A satellite receiver and its plugs sit on the robot's nose, where rain, sun and branches reach them. Cover them from above and from the sides, so that a technician can still get in from below.

Datum: the front panel's face, the centreline, and the top of two support pads. The pads have M6 threads 34 mm ahead of the panel, 75 mm to each side. The receiver is 76 mm wide and centred. It lies 28 to 72 mm below the pads' top, and its outlet reaches 42 mm ahead. On the right, a plug lies 36 mm down, 74 mm out; its lead reaches 89 mm ahead. On the left, a lead bends 88 mm out. It leaves through a cable gland in the cover, M12, 23 mm ahead on the centreline. The panel is 208 mm wide.

The receiver and plugs are watertight themselves. No load but knocks. Fifty are needed a year.

Since the electronics are sealed already, this can be an open shield with no gaskets. I fold it from one blank of 2 mm S235, powder coated, and leave the seams between visor and cheeks open, 0.3 mm wide. That saves welding and grinding.

It is 196 mm wide, so 192 mm is clear inside: enough for the lead that bends 88 mm out, and still within the panel. The flat top starts 3 mm ahead of the panel, which leaves room for a rubber edge trim. It is 56 mm deep and carries the two 6.6 mm screw holes and a 12.2 mm hole for the gland.

From there a visor drops at 36 degrees for 80 mm. Its tip is 124 mm ahead of the panel, well past the plug's lead, and it sheds water forward. The cheeks reach about 90 mm down at the back, below the receiver's lower edge. Each ends in a rounded flap that leans inward by 20 degrees. The underside stays open for hands. Square cut edges could cut them, so I have all edges of the blank broken by 0.3 mm on both faces before it is folded and coated, while those at the seams can still be reached.

CAD program (build123d, mm):

```python
"""Hood.

The origin is the middle of the top's rear edge, on its upper face: 3 ahead of the panel's face and 2 above the pads' top.
-y points ahead, z up. HOOD_Y and the y of screws and gland count from the robot's front axle; there the panel's face is at -124.
"""

import math
from build123d import *

THIN = 2  # the blank's cut edges are broken by 0.3 on both faces before folding; they are drawn square
CLEAR = {3: 3.4, 4: 4.5, 5: 5.5, 6: 6.6, 8: 9, 10: 11}  # ISO 273 medium
HOOD_Y = -127
HOOD_HALF = 98
HOOD_TOP = 56
VISOR_ANGLE = 36
VISOR_L = 80
CHEEK_CREASE, CHEEK_HEEL = ((-118, -52), (-38, -92)), (-22, -86)  # from the hood's top rear edge
LOBE_ANGLE, LOBE_TIP = 20, (20, 45)
HOOD_SCREWS, HOOD_GLAND_Y = [(x, -158) for x in (-75, 75)], -147
GLAND_HOLE = {12: 12.2, 16: 16.2}


def outline(*corners):
    """A face through the corners (u, v); a third number rounds that corner."""
    face = Face(Wire.make_polygon([(c[0], c[1], 0) for c in corners]))
    for u, v, r in (c for c in corners if len(c) == 3):
        face = face.fillet_2d(r, [face.vertices().sort_by_distance((u, v, 0))[0]])
    return face if face.normal_at().Z > 0 else -face


def both_sides(*half):
    """The corners of a symmetric outline, from those of its +u half."""
    return [*half, *[(-c[0], *c[1:]) for c in reversed(half)]]


def fold(sheet, a, b, angle, t):
    """Bends a sheet along its edge a to b, which has the metal on its left; a positive angle goes up.

    Returns the plane of the flange: its origin in the middle of the bend's end, y away from the bend.
    """
    a, b = sheet.from_local_coords(a), sheet.from_local_coords(b)
    up = sheet.z_dir * t
    axis = Axis(a + up * (2 if angle > 0 else -1), (b - a) * (-1 if angle > 0 else 1))
    add(Solid.revolve(Face(Wire.make_polygon([a, b, b + up, a + up])), abs(angle), axis))
    middle, along, normal = (v.rotate(Axis((0, 0, 0), axis.direction), abs(angle)) for v in ((a + b) / 2 - axis.position, a - b, up))
    return Plane(axis.position + middle, along, normal)


def sheet_face(plane, t, *corners):
    """A flat face of a sheet, on that plane."""
    extrude(plane * outline(*corners), t, dir=plane.z_dir)
    return plane


def drill(plane, points, d, reach):
    """Holes that reach so far to each side of the plane."""
    with Locations(*[plane * Pos(*p) for p in points]):
        Cylinder(d / 2, 2 * reach, mode=Mode.SUBTRACT)


def shifted(points, du=0, dv=0):
    return [(u + du, v + dv) for u, v in points]


slope = math.radians(VISOR_ANGLE)
half, setback, top = HOOD_HALF - 2 * THIN, 2 * THIN * math.tan(slope / 2), Plane.XY.offset(-THIN)
front, (nose, heel) = setback - HOOD_TOP, CHEEK_CREASE
tip = (-HOOD_TOP - VISOR_L * math.cos(slope), -VISOR_L * math.sin(slope))
with BuildPart() as hood:
    with BuildSketch(top):
        add(outline((0, 0), (0, front), (half, front), (half, 0)))
    extrude(amount=THIN)
    fold(top, (half, front + 2), (half, 0), -90, THIN)
    cheek = sheet_face(Plane.YZ.offset(HOOD_HALF - THIN), THIN, (0, -2 * THIN), (-HOOD_TOP - 2 * THIN / math.tan(slope), -2 * THIN), tip, nose, heel, (*CHEEK_HEEL, 3))
    crease = math.dist(nose, heel) / 2
    sheet_face(fold(cheek, nose, heel, -LOBE_ANGLE, THIN), THIN, (-crease, 0), (crease, 0), (-LOBE_TIP[0], LOBE_TIP[1], 14))
    mirror(about=Plane.YZ)
    visor = fold(top, (-half, front), (half, front), -VISOR_ANGLE, THIN)
    sheet_face(visor, THIN, *both_sides((HOOD_HALF - THIN - 0.3, 0), (HOOD_HALF - THIN - 0.3, VISOR_L - setback)))
    drill(top, shifted(HOOD_SCREWS, 0, -HOOD_Y), CLEAR[6], THIN)
    drill(top, [(0, HOOD_GLAND_Y - HOOD_Y)], GLAND_HOLE[12], THIN)

result = hood.part
```
